When a capsule's shell is pushed onto its round deck, four guides inside the shell must centre it and set its angle. Each works against the end of one raised rim on the deck. Heights count from the deck's face and radii from the capsule's axis. The rim is 25 mm high, lies between radii of 715 and 740 mm and ends in a radial face, with free space beyond it. The shell's inner face has a radius of 745 mm at 4.5 mm below the deck. It leans in by 3° for the first 45 mm, and by 8° higher up. Side play at the rim should be 0.3 mm. The shell weighs 7.5 kg and leaves straight along the axis, so the guide must not jam. Four are needed a year.

The guide needs a loose start, a close finish and no hook, which makes it a wedge. It is 12 mm wide down to 19 mm above the deck, then narrows over 15 mm to a 2 mm tip. The slopes forgive about 5 mm of error as the shell arrives. Only the top 6 mm of the rim meets the full width, so the shell is free after a short pull.

The wedge reaches in to a radius of 723 mm and overlaps the rim's end by 17 mm. Above the rim it grows out of a plate 40 mm wide, 41 mm high and 3 mm thick, bonded to the shell. If one guide took the whole 74 N, that bond of about 1,600 mm² would see 0.05 MPa of mean shear. The rim pushes about 28 mm below the plate's middle and up to 19 mm in from the bond, so the shear rises to about 0.17 MPa at a corner, with about 0.13 MPa of peel at one edge. Both are small for a glued joint.

The back follows the shell's lean and curve less a 0.1 mm bond line. That shape is simple to print in PETG, at 50% fill.

CAD program (CadQuery, mm):

```python
"""Shell guide. A wedge inside the skirt. One slides down each end of the deck's rims: the four centre and clock the shell, and leave it free to shrink.
z runs from the shell's apex toward its rim, so a height over the deck's face is 465.5 - z; x is the radius."""

import math
import cadquery as cq

GLUE = 0.1  # bond line
DECK_T = 9
RIM_H = 25
SHELL_D = 1490
SHELL_H = 470
SHELL_BAND, BAND_DRAFT, SHELL_DRAFT, SHELL_KNEE = 45, 3, 8, 100  # the skirt is steep at its rim and leans in above
SHELL_GUIDE = (12, 22, 70)


def sin(degrees):
    return math.sin(math.radians(degrees))


def cos(degrees):
    return math.cos(math.radians(degrees))


def tan(degrees):
    return math.tan(math.radians(degrees))


SHELL_LIP = SHELL_H - DECK_T / 2  # the deck's face, when the shell is shut

(wide, deep, high), r = SHELL_GUIDE, SHELL_D / 2


def shell_form(t):
    """All that lies within the shell's skirt, knee and band around the guide, t outside their inner face."""
    b, c = 90 - SHELL_DRAFT, 90 - BAND_DRAFT
    foot_r = r - SHELL_BAND * tan(BAND_DRAFT) - SHELL_KNEE * sin(c)
    foot_z = SHELL_H - SHELL_BAND + SHELL_KNEE * cos(c)

    def knee(angle):
        return foot_r + (SHELL_KNEE + t) * sin(angle), foot_z - (SHELL_KNEE + t) * cos(angle)

    def reach(point, angle, z):
        return point[0] + (z - point[1]) / tan(angle), z

    low = SHELL_LIP - high - 10
    return (
        cq.Workplane("XZ")
        .moveTo(0, low)
        .lineTo(*reach(knee(b), b, low))
        .lineTo(*knee(b))
        .threePointArc(knee((b + c) / 2), knee(c))
        .lineTo(*reach(knee(c), c, SHELL_H))
        .lineTo(0, SHELL_H)
        .close()
        .revolve(360, (0, 0), (0, 1))
        .rotate((0, 0, 0), (0, 0, 1), 180)
    )


half = [(wide / 2, SHELL_LIP - high), (wide / 2, SHELL_LIP - RIM_H + 6), (1, SHELL_LIP - 4)]
wedge = (
    cq.Workplane("YZ", origin=(r - deep, 0, 0))
    .polyline(half + [(-y, z) for y, z in half[::-1]])
    .close()
    .extrude(deep)
)

result = (
    cq.Workplane("XY")
    .box(deep, 40, high - RIM_H - 4, centered=(False, True, False))
    .translate((r - deep, 0, SHELL_LIP - high))
    .cut(shell_form(-GLUE - 3))
    .union(wedge)
    .intersect(shell_form(-GLUE))
)
```
